The rating, type and serial codes of a capacitor pack need a carrier that stays readable for the life of a server. It goes on the pack's upper face, which is soft PVC film stretched over five round cans.

The film is flat only over a rectangle 51.2 mm along the row by 29 mm; beyond that it curves down or rises and dips. The print needs 46 x 24 mm. The pack is 12.9 mm thick and slides into a 15 mm space, so nothing may catch or peel. Air reaches 55 °C, and technicians handle the pack with bare fingers. Quantity: 200,000 a year.

Printing straight on the film would distort as it shrinks, so the print gets its own piece, applied afterwards. White polyester, 0.1 mm thick and self-adhesive, doesn't tear or soften with handling as paper does, and adds next to nothing to the pack's thickness.

The size comes from the flat area. At 50 x 27 mm the label stays 0.6 mm inside it at each end and 2 mm at the front, and its back edge lies right on the limit. Any larger and its edges would soon hang over a curve, where they would lift. The print keeps a border of 1.5 to 2 mm all round.

The corners have a 1.5 mm radius, because a sharp corner is the first to catch when the pack slides into its place. The outline is plain, so a steel-rule die cuts it on the roll.

The model, in CadQuery:

```python
"""Label."""

import cadquery as cq

LABEL_W = 50
LABEL_H = 27
LABEL_R = 1.5
LABEL_T = 0.1

result = (
    cq.Workplane("XY")
    .rect(LABEL_W, LABEL_H)
    .extrude(LABEL_T)
    .edges("|Z")
    .fillet(LABEL_R)
)
```
